A small cap on top of a hardness tester's indenter rod lets a sleeve lift the rod, and lets go of the sleeve once the diamond has landed. Measured down from the rod's upper end, the rod has an M2 thread to 3 and a shoulder 3 across at 4; the sleeve surrounds it with a recess 8 across and 1.5 deep, then a 5.5 hole down to 3, and presses up with less than 0.5 N, while a fixed body comes as near as 4.1 at the bottom of the stroke. A weight shaft 3.95 across lands on the rod's end, so nothing may stand above it; the cap has 0.7 g of the moving parts' 10 g, works dry, and is made 120 times a year.

The sleeve must catch the cap when it rises and touch it nowhere after the diamond has landed, because any rubbing would falsify a 10 gf test.

The head is 7 across in the 8 recess and the neck 4.6 in the 5.5 hole, which leaves 0.5 and 0.45 a side. The head still overlaps the sleeve's ledge by 0.75 all round, ample for 0.5 N. At 1.5 thick it lies flush with the rod's end.

The neck goes on 2.5 below the head to the rod's shoulder. This gives the M2 thread its full 3 of engagement, where the head alone would give 1.5, and the shoulder sets the height. The neck's end stays 0.1 above the fixed body at full stroke.

303 stainless turns well and doesn't rust, so the mass stays constant: 87 mm³ x 7.9 g/cm³ = 0.69 g.

The model, in CadQuery:

```python
"""Rod cap. z = 0 is the underside of the head; the rod's upper end lies at z = 1.5, and the neck points down."""

import cadquery as cq

ROD_CAP_D = 2
ROD_CAP_T = 1.5
ROD_NECK = 2.5

cap = (
    cq.Workplane("XY")
    .circle(7 / 2)
    .extrude(ROD_CAP_T)
    .faces("<Z")
    .workplane()
    .circle(4.6 / 2)
    .extrude(ROD_NECK)
    .faces("<Z")
    .workplane()
    .hole(ROD_CAP_D)
)

result = cap
```
